Moving arm of a breaker pole: it carries 40 A to the contact and snaps open and shut.

- Datum: its pivot, with the contacts closed; x to the back, y to the line end, z from the pole's middle.
- Pivot: open round seats, 2.9 mm across, in two handle legs from z ±3.8 to ±6.35. Their mouths span +26° to −98°; the arm turns 87° clockwise in them.
- Contact tablet: 5.4 (z) × 4 × 1 mm, face at (25.4, 12.2), towards +y.
- Spring: 0.9 mm wire hook at (22, 5), up to 27 N, pulling towards (−5.1, 3.0). The 7 mm coil and a 1.2 mm cradle lie at z 0.
- A 3 mm wide cradle tab, reaching z 5.7, strikes down from (6.9, 9.1) to (9.4, 6.6) to break a weld.
- Open stop: a straight rib, met along a line from (5, −0.6) at +14.5°.
- Braid: welded at (10, 4.5), on the −z side.
- 600,000 a year.

Spring and cradle occupy the middle, so the arm becomes a fork: two webs, 7.8 mm apart inside, joined by a bridge under the contact. Copper ETP, 1.5 mm thick, carries the current. The bridge is 4.4 mm wide, so its section is 6.6 mm² and sees 6 A/mm² at 40 A.

Each web ends in a round head of 1.4 mm radius, which rocks in the handle's open seat. The spring holds it there, so no pin is needed. The 1.3 mm necks leave at 20°, inside the seat's mouth when closed and still inside after 87° of turn.

An apron bent from the bridge has a 2.4 mm neck, and the spring hooks round it. Each web has a horn; the one on the +z side takes the blow of the cradle's tab. The lower edge is straight at 14.5°, to lie along the stop rib.

A progressive die blanks it flat and bends the apron and webs at 1.2 mm inside radius.

The model, in OpenSCAD:

```openscad
// Contact arm.

$fn = 96;
eps = 0.01;

ARM_T = 1.5;
ARM_R = 1.2;
ARM_Z = 3.9;
// each web ends in a small round head that rocks in an open seat of the handle
BALL_R = 1.4;
ARM_NECK = 0.65;
NECK_ANGLE = 20;
CONTACT = [5.4, 4];
CONTACT_T = 1;
CONTACT_AT = [25.4, 12.2];
ARM_HOOK = [22, 5];
APRON_W = 4.8;
APRON_NECK = 2.4;
APRON_NOTCH = 1.6;
BELLY_AT = [5, -0.6];
BELLY_SLANT = 14.5;
BELLY_L = 20.3;
ARM_HIGH = CONTACT_AT[1] - CONTACT_T - ARM_T - ARM_R;  // the bridge is bent from this edge
BRIDGE = [ARM_HOOK[0] + ARM_R, CONTACT_AT[0] + CONTACT[1] / 2 + 0.2];

// A point given from a pivot, after turning about that pivot.
function turned(point, angle, about = [0, 0]) =
    [about[0] + cos(angle) * point[0] - sin(angle) * point[1],
     about[1] + sin(angle) * point[0] + cos(angle) * point[1]];

// Corners scaled by sx and sy (1 or -1), in reverse order.
function flipped(corners, sx, sy) =
    [for (i = [len(corners) - 1 : -1 : 0])
        [sx * corners[i][0], sy * corners[i][1], corners[i][2]]];

// The arc that rounds corner c between its neighbours p and n.
function rounded(p, c, n, radius) =
    let (a = (c - p) / norm(c - p),
         b = (n - c) / norm(n - c),
         turn = atan2(cross(a, b), a * b),
         side = sign(turn),
         heading = atan2(a[1], a[0]),
         centre = c - a * radius * tan(abs(turn) / 2) + side * radius * [-a[1], a[0]],
         steps = max(2, ceil($fn * abs(turn) / 360)))
    [for (i = [0 : steps])
        let (h = heading + turn * i / steps)
        centre + side * radius * [sin(h), -cos(h)]];

// A face from corners [x, y], or [x, y, radius] where they are rounded.
module outline(corners) {
    count = len(corners);
    xy = [for (c = corners) [c[0], c[1]]];
    polygon([for (i = [0 : count - 1])
        each len(corners[i]) == 3
            ? rounded(xy[(i + count - 1) % count], xy[i], xy[(i + 1) % count], corners[i][2])
            : [xy[i]]]);
}

function box(x0, y0, x1, y1) = [[x0, y0], [x1, y0], [x1, y1], [x0, y1]];

// A square bend from a sheet's edge, and the flat beyond it (x along the edge, y off the edge, z up from the sheet's inner face).
module flange(width, thickness, radius, corners) {
    outer = radius + thickness;
    rotate([90, 0, 90])
        linear_extrude(width, center = true)
            outline([[-eps, -thickness], [outer, -thickness, outer], [outer, radius + eps],
                     [radius, radius + eps], [radius, 0, radius], [-eps, 0]]);
    translate([0, outer, radius])
        rotate([90, 0, 0])
            linear_extrude(thickness)
                outline(corners);
}

ARM_HEAD = [[1.33, ARM_NECK, 0.3], [0.58, BALL_R, BALL_R - 0.02], [-BALL_R, BALL_R, BALL_R - 0.02]];
ARM_HORN = [[12, 7.2, 3], [8.1, 9.4, 1], [7, 3.2, 1]];  // takes the cradle's kick
ARM_WEB = [
    [BRIDGE[0], ARM_HIGH],
    [BRIDGE[0] - 1, ARM_HIGH, 0.8],
    each ARM_HORN,
    for (c = concat(ARM_HEAD, flipped(ARM_HEAD, 1, -1))) [each turned(c, NECK_ANGLE), c[2]],
    [each BELLY_AT, 2],
    [each turned([BELLY_L, 0], BELLY_SLANT, BELLY_AT), 1.5],
    [BRIDGE[1], ARM_HIGH - 1.5, 1],
    [BRIDGE[1], ARM_HIGH]
];
APRON_SIDE = [
    for (c = [[APRON_W, -0.5, 0.4], [APRON_NECK, -0.5, 0.7], [APRON_NECK, 0.5, 0.7],
              [APRON_W, 0.5, 0.4], [APRON_W, 1.5, 0.8]])
        [c[0] / 2, ARM_HIGH - ARM_HOOK[1] + c[1] * APRON_NOTCH, c[2]]
];
APRON = concat([[-APRON_W / 2, 0], [APRON_W / 2, 0]], APRON_SIDE, flipped(APRON_SIDE, -1, 1));

// two webs straddle cradle and spring; their bridge carries the contact, and the spring is hooked round the neck of its apron
wide = BRIDGE[1] - BRIDGE[0];

module half_arm() {
    translate([0, 0, ARM_Z])
        linear_extrude(ARM_T)
            outline(ARM_WEB);
    translate([(BRIDGE[0] + BRIDGE[1]) / 2, ARM_HIGH, ARM_Z])
        rotate([0, 180, 0])
            flange(wide, ARM_T, ARM_R, box(-wide / 2, 0, wide / 2, ARM_Z - ARM_R + eps));
}

union() {
    half_arm();
    mirror([0, 0, 1]) half_arm();
    translate([BRIDGE[0], ARM_HIGH + ARM_R, 0])
        rotate([90, -90, 0])
            flange(APRON_W, ARM_T, ARM_R, APRON);
}
```
